Design the bearing from which a line worker hangs a switch blade by stick, up to 5 mm off-centre, and lifts it out again only when it hangs open. With the pivot axis as datum, a steel flat 31 mm wide lies 44 mm above, with an M10 bolt 52 mm behind and two 5.5 mm peg holes 7.5 mm nearer the pivot and 9.5 mm to each side; the blade has 12 mm pivots, cut by a flat to 9.5 mm that faces forward when it hangs, a 40 mm wide cam, collars 51 mm over their ends and a 20 mm wide flange that, with the blade closed, lies 38 to 43 mm above the pivot and starts 27.5 mm behind it. Below the mounting, a contact plate and the two backup leaves above it, 0.5 mm thick and reaching from 8 to 34 mm behind the pivot, need 4 mm rivets 15 and 27 mm behind the pivot, 17 mm to each side, and a 30 mm wide strap and an equally wide bracket under it share the bolt; the pivots press down with 160 N, and with up to 2 kN as a shock; it lives outdoors, and 30,000 are made a year.

Pockets, ramps and keys in one piece suit investment casting. CuAl10 is strong and stands weather without a coating.

Two 5 mm cheeks, 62 mm over their outsides, hang from a 10 mm bridge. Each has a 12.6 mm pocket with a slot 11.2 mm wide above it: the pivot's 9.5 mm flat passes, its round does not. Ramps inside the lips narrow the way from 52 to 41.6 mm and so lead the 40 mm cam to the middle. A 22 mm gap in the bridge clears the blade's flange.

A 2 kN shock, 52 mm from the bolt, puts up to about 160 MPa in the 10 mm bridge beside the bolt hole, where some 40 mm of width is left; a drop test must prove it. Two 5 mm pegs enter the flat with 0.25 mm of play all round and keep the hinge in line; the ridges beside the flat stand 0.8 mm clear and only back them up, while those beside the strap, 0.3 mm clear, keep it straight. Ribs run down the cheeks, and toes inside them catch the cam if the blade is forced too far. Small pips and knobs are cast on. The rivet holes are drilled.

The model, in FreeCAD:

```python
"""Hinge."""

import math

import FreeCAD as App
import Part
from FreeCAD import Vector

BOLT_X = 51
LOW_SEAT = -202
PIVOT_X, PIVOT_Z = 103, -246
BOLT_HOLE = 11
PEG_D = 5
PEG_H = 2.5
PEGS = [(7.5, -9.5), (7.5, 9.5)]  # from the bolt; they keep the hinge from slewing
ROD_FLAT_W = 31
POCKET_D = 12.6
THROAT = 11.2
CAM_W = 40
HINGE_W, HINGE_BACK, CHEEK_T, BRIDGE_T, GAP_W = 62, -66, 5, 10, 22
HINGE_TOP = LOW_SEAT - PIVOT_Z
BRIDGE_Z, BRIDGE_BACK, BRIDGE_FRONT = HINGE_TOP - BRIDGE_T, -45, -31
POCKET_BACK, POCKET_LIP = -POCKET_D / 2, THROAT - POCKET_D / 2
CHEEK_OUTLINE = [(HINGE_BACK, HINGE_TOP), (HINGE_BACK, BRIDGE_Z), (BRIDGE_BACK, BRIDGE_Z), (-32, 29), (-11, -11.5), (1, -16.5), (2, -20), (14, -20),
                 (16.5, 31), (12, 31), (11, 19), (POCKET_LIP, 11), (POCKET_LIP, 0), (POCKET_BACK, 0), (POCKET_BACK, 28), (-2, 34), (-2, HINGE_TOP)]
CHEEK_RIB, CHEEK_RIB_W, CHEEK_RIB_H = [(-29, 28.5), (-9.2, -9.8), (11.9, -18.5), (14.2, 28.5)], 3, 2
TOE_AT, TOE_L, TOE_T, TOE_Y, KNOB_X, RIDGE_X = (8, -17.9), 11.6, 4, 17.5, -7, -43
PIP_AT, PIP_R = (-16.5, 13), 1.5
GUIDE_X, GUIDE_Z, GUIDE_GAP = (8, 13.5), (20, 29), CAM_W + 1.6
RIVET_X = -21
RIVET_PITCH = 12
RIVET_Y = 17
RIVET_HOLE = 4.1
RIVETS = [(RIVET_X + i * RIVET_PITCH / 2, j * RIVET_Y) for j in (1, -1) for i in (1, -1)]
BACKUP_W = 26
BACKUP_T = 0.5
STRAP_W = 30
drilled = True

X, Y, Z = Vector(1, 0, 0), Vector(0, 1, 0), Vector(0, 0, 1)


def rounded(points, radii):
    """Edges of a closed outline with a radius at each point; the last edge closes it."""
    corners = []
    for i, (p, r) in enumerate(zip(points, radii)):
        a = (p - points[i - 1]).normalize()
        b = (points[(i + 1) % len(points)] - p).normalize()
        half = a.getAngle(b) / 2
        t = r * math.tan(half)
        corners.append((p - a * t, p + (b - a).normalize() * (r / math.cos(half) - r), p + b * t))
    edges = []
    for i, (start, middle, end) in enumerate(corners):
        if radii[i]:
            edges.append(Part.Arc(start, middle, end).toShape())
        edges.append(Part.LineSegment(end, corners[(i + 1) % len(corners)][0]).toShape())
    return edges


def offset(points, distance):
    """Polyline in an XZ plane, moved to its left."""
    normals = [Vector(a.z - b.z, 0, b.x - a.x).normalize() for a, b in zip(points, points[1:])]
    return [p + (m + n) * (distance / (1 + m.dot(n)))
            for p, m, n in zip(points, normals[:1] + normals, normals + normals[-1:])]


def rounded_box(length, width, height, corner, axis, radius):
    """Box with its edges along the axis rounded."""
    box = Part.makeBox(length, width, height, corner)
    return box.makeFillet(radius, [e for e in box.Edges if abs(e.tangentAt(e.FirstParameter).dot(axis)) > 0.9])


top, side = HINGE_TOP, HINGE_W / 2

# Cheek outline, from the back of the pocket round to its lip, closed by the pocket's arc
pocket_r = POCKET_D / 2
lip_z = math.sqrt(pocket_r ** 2 - POCKET_LIP ** 2)
points = [Vector(x, -side, z) for x, z in CHEEK_OUTLINE[13:] + CHEEK_OUTLINE[:12] + [(POCKET_LIP, lip_z)]]
edges = rounded(points, [0] + 3 * [2] + 2 * [0] + 10 * [2] + [0])
edges[-1] = Part.Arc(points[-1], Vector(0, -side, -pocket_r), points[0]).toShape()
cheek = Part.Face(Part.Wire(edges)).extrude(Vector(0, HINGE_W, 0))

# Arch of bridge and cheeks
arch = rounded_box(140, HINGE_W, 2 * top, Vector(-70, -side, -top), X, 10)
arch = arch.cut(rounded_box(140, HINGE_W - 2 * CHEEK_T, 2 * BRIDGE_Z, Vector(-70, CHEEK_T - side, -BRIDGE_Z), X, 3))
part = cheek.common(arch).removeSplitter()

# Pad on which the bolt clamps the contact plate, level with the backup leaves' feet
pad = Part.makeBox(RIVET_X - BACKUP_W / 2 - 1 - HINGE_BACK, STRAP_W + 10, 2 * BACKUP_T,
                   Vector(HINGE_BACK, -(STRAP_W + 10) / 2, BRIDGE_Z - BACKUP_T))
part = part.fuse(pad).removeSplitter()

# Tongue for the bolt, gap for the blade's flange
tongue = [(20, -side), (20, side), (BRIDGE_BACK, side), (HINGE_BACK, 14), (HINGE_BACK, -14), (BRIDGE_BACK, -side)]
tongue = Part.Face(Part.makePolygon([Vector(x, y, -50) for x, y in tongue + tongue[:1]])).extrude(Vector(0, 0, 100))
gap = rounded_box(-2 * BRIDGE_FRONT, GAP_W, 100, Vector(BRIDGE_FRONT, -GAP_W / 2, -50), Z, 3)
part = part.common(tongue.cut(gap)).removeSplitter()

# Toes that catch the cam if the blade is forced past its stop
toe = rounded_box(TOE_L, side - CHEEK_T - TOE_Y, TOE_T,
                  Vector(TOE_AT[0] - TOE_L / 2, TOE_Y, TOE_AT[1] - TOE_T / 2), Y, 1)

# Ramps inside the lips steer the cam to the middle as the blade is hung in
ramp = [(GUIDE_GAP / 2, TOE_AT[1]), (side - CHEEK_T, TOE_AT[1]), (side - CHEEK_T, GUIDE_Z[1]), (GUIDE_GAP / 2, GUIDE_Z[0])]
ramp = Part.Face(Part.makePolygon([Vector(GUIDE_X[0], y, z) for y, z in ramp + ramp[:1]]))
ramp = ramp.extrude(Vector(GUIDE_X[1] - GUIDE_X[0], 0, 0)).common(cheek)

# Ribs down the cheeks and up the pocket lips
line = [Vector(x, side, z) for x, z in CHEEK_RIB]
inner, outer = 6 - CHEEK_RIB_W / 2, 6 + CHEEK_RIB_W / 2
rib = rounded(offset(line, CHEEK_RIB_W / 2) + offset(line, -CHEEK_RIB_W / 2)[::-1],
              [0, inner, inner, 0, 0, outer, outer, 0])
rib = Part.Face(Part.Wire(rib)).extrude(Vector(0, CHEEK_RIB_H, 0))

# A pip on each cheek, and knobs on the tips of the two arms
pip = Part.makeSphere(PIP_R, Vector(PIP_AT[0], (HINGE_W - PIP_R) / 2, PIP_AT[1]))
knob = Part.makeSphere(2.9, Vector(KNOB_X, RIVET_Y, top))

# Ridges beside the steel flat above, and beside the strap and its bracket below
ridge_y = (ROD_FLAT_W + 4.6) / 2
ridge = Part.makeBox(14, 3, 5, Vector(RIDGE_X - 7, ridge_y - 1.5, top - 2.5))
features = [toe, ramp, rib, pip, knob, ridge]
part = part.multiFuse(features + [f.mirror(Vector(0, 0, 0), Y) for f in features]).removeSplitter()
feet = [e for e in part.Edges
        if abs(e.CenterOfMass.z - top) < 0.01
        and abs(e.CenterOfMass.x - RIDGE_X) < 7.01
        and abs(abs(e.CenterOfMass.y) - ridge_y) < 1.51]
part = part.makeFillet(0.6, feet)

bolt_x = BOLT_X - PIVOT_X
strap_y = (STRAP_W + 3.6) / 2
added = [Part.makeBox(13, 3, 15, Vector(bolt_x - 6.5, y - 1.5, BRIDGE_Z - 7.5)) for y in (-strap_y, strap_y)]
added += [Part.makeCylinder(PEG_D / 2, 2 * PEG_H, Vector(bolt_x + x, y, top - PEG_H)) for x, y in PEGS]
part = part.multiFuse(added).removeSplitter()

part = part.cut(Part.makeCylinder(BOLT_HOLE / 2, 3 * BRIDGE_T, Vector(bolt_x, 0, BRIDGE_Z - BRIDGE_T)))
if drilled:
    for x, y in RIVETS:
        part = part.cut(Part.makeCylinder(RIVET_HOLE / 2, BRIDGE_T, Vector(x, y, BRIDGE_Z)))

result = part.removeSplitter()
Part.show(result)
```
